A field robot's frame has two parallel side rails of weldable aluminium, 30 mm square. This member spans between them and carries equipment.

- The rails' inner faces are 550 mm apart. The member's top is level with theirs.
- Two rubber mounts, 25 mm in diameter, stand on its top, 160 mm to each side of the middle. Each takes an M6 screw from below, with a washer 17 mm in diameter.
- Each mount presses with up to 600 N when the robot jolts: a cabinet of about 20 kg and 300 N on its lid, shared unevenly.
- One member in three carries two 30 mm square aluminium uprights instead, 110 mm to each side of the middle, with up to 300 N each.
- It works outdoors, in mud and rain.
- 60 a year.

The rails are weldable aluminium, so I use 30 mm square tube in 6061-T6 here too, with a wall of 2 mm. It lies flush with them and needs no brackets. It is sawn to 550 mm and drilled in a jig.

A mount's screw has to clamp one wall only, or it would crush the tube. So the top wall gets a 6.6 mm hole, and the bottom wall an 18 mm hole that lets the 17 mm washer and the screw's head pass.

That large hole is the weak section. 600 N at 115 mm from the rail makes 69 N m. With both holes taken out, a 2 mm wall leaves about 1.1 cm³, so the stress is near 60 MPa. That is low enough to stay with the light wall.

The member with the uprights sees less, so it gets the same holes, and one drilling jig serves all three.

The model, in FreeCAD:

```python
"""Cross tube."""

import FreeCAD as App
import Part
from FreeCAD import Vector

SIDES = (-1, 1)  # lower wall, upper wall
CLEAR = {3: 3.4, 4: 4.5, 5: 5.5, 6: 6.6, 8: 9, 10: 11}
ACCESS_HOLE = 18
TUBE, WALL, TUBE_R = 30, 3, 2
LIGHT_WALL = 2  # this tube's wall; WALL only sets how deep the holes are drilled
RAIL_Y = 290
CROSS_L = 2 * RAIL_Y - TUBE
MOUNT_Y = 160


def about(size, centre=0):
    return centre - size / 2, centre + size / 2


def peg(at, along, d, length):
    return Part.makeCylinder(d / 2, length, Vector(*at), Vector(*along))


def drilled(shape, holes):
    """Holes, each given as mouth, direction, diameter and depth."""
    return shape.cut([peg(*hole) for hole in holes])


def box_tube(w, h, ends, r=TUBE_R, wall=WALL):
    """A length of rectangular tube along an axis."""
    length = ends[1] - ends[0]
    outer = Part.makeBox(h, length, w, Vector(-h / 2, ends[0], -w / 2))
    corners = [e for e in outer.Edges if abs(e.BoundBox.YLength - length) < 0.01]
    outer = outer.makeFillet(r, corners)
    bore = Part.makeBox(h - 2 * wall, length, w - 2 * wall, Vector(wall - h / 2, ends[0], wall - w / 2))
    return outer.cut(bore)


MOUNT_WAYS = list(zip(SIDES, (ACCESS_HOLE, CLEAR[6])))  # a rubber mount's screw goes in through the lower wall
CROSS_TUBE_HOLES = [((0, y, way * TUBE / 2), (0, 0, -way), d, 2 * WALL) for y in about(2 * MOUNT_Y) for way, d in MOUNT_WAYS]

tube = box_tube(TUBE, TUBE, about(CROSS_L), wall=LIGHT_WALL)
tube = drilled(tube, CROSS_TUBE_HOLES)

result = tube
Part.show(result)
```
